- Conducts one pole's 250 A continuously, and 35 kA for milliseconds, from the braid pad to the load terminal of an indoor breaker.
- Datum: terminal bolt's axis; heights upward, mm.
- Terminal: M10 bolt, for a lug or 30 mm flat bar; the entry round it is 36 wide.
- Base behind: flat seat; M5 inserts at height 20, and at 121, 4.9 to each side.
- Transformer core, heights 36 to 56: window 28 wide; the bar wears a 1 mm insulating sleeve there.
- Magnetic release: yoke behind the bar, heights 65 to 97, on two 4 mm rivets at 72 and 84. Its calibrating screw rests on the bar's front at 107.
- Braid pad on the front at 121, under the two M5 screws. Its wings stand 36 apart, each with a 4 mm braid end inside.
- 18,000 a year, three per breaker.

Two neighbours limit the width. The transformer window is 28 mm, and the sleeve takes 2 mm of it; between the braid ends there are also 28 mm. So the bar is 25 mm wide there, with 0.5 mm to spare on each side in the window. At the terminal it widens to 30 mm, to match a flat bar.

It is 5 mm copper, which gives 250 / (25 x 5) = 2.0 A/mm². At a rivet hole it is 250 / (20.9 x 5) = 2.4 A/mm². Over the 121 mm between terminal and pad the resistance is about 0.0175 x 0.121 / 125 = 17 µΩ, or roughly 1 W.

The bar is flat, so it is blanked from strip. The two holes under the pad leave only 4.5 mm between them, less than the thickness, and are drilled instead of punched. Silver plating, 5 µm, keeps the bolted joints from building up resistance as bare copper oxidises.

CAD program (FreeCAD, mm):

```python
"""Load bar. Heights run along y from the foot of the breaker's case: the terminal bolt's axis, the brief's datum, is at y = 23. The back is at z = 0."""

import FreeCAD as App
import Part
from FreeCAD import Vector

BACK = 142
SIDES = (-1, 1)
RIVET_HOLE = 4.1
SCREW_HOLE = 5.3
BAR_T = 5
BAR_HALF = 15
NECK_HALF = 12.5
LINE_Z, LOAD_Z = (241, 364), (8, 152)
TERMINAL_HOLE, TERMINAL_END = 11, 15  # single-bolt pad for a cable lug M10 or a 30 mm bar
TERMINAL_Z = (LOAD_Z[0] + TERMINAL_END, LINE_Z[1] - TERMINAL_END)
LOAD_SCREW = 43
BAR_HOLE = 5.5
BRAID_PAD_Z = 144
PAD_HOLES = [(s * 4.9, BRAID_PAD_Z) for s in SIDES]
DECK_Z = (50, 238)
MAGNET_RIVETS = (95, 107)


def both_sides(half):
    """A whole outline from its right half."""
    return [*half, *[(-x, y) for x, y in reversed(half)]]


LOAD_BAR = both_sides([(BAR_HALF, LOAD_Z[0]), (BAR_HALF, DECK_Z[0] - 6), (NECK_HALF, DECK_Z[0] - 1), (NECK_HALF, LOAD_Z[1])])


def holes(places, d):
    """Through holes along z."""
    return [Part.makeCylinder(d / 2, 2 * BACK, Vector(x, y, -BACK)) for x, y in places]


outline = Part.makePolygon([Vector(x, y, 0) for x, y in LOAD_BAR + LOAD_BAR[:1]])
bar = Part.Face(outline).extrude(Vector(0, 0, BAR_T))
bar = bar.makeFillet(3, [e for e in bar.Edges if e.BoundBox.ZLength > BAR_T / 2])
bar = bar.cut(
    holes([(0, TERMINAL_Z[0])], TERMINAL_HOLE)
    + holes([(0, LOAD_SCREW)], BAR_HOLE)
    + holes(PAD_HOLES, SCREW_HOLE)
    + holes([(0, z) for z in MAGNET_RIVETS], RIVET_HOLE)
)

result = bar
Part.show(result)
```
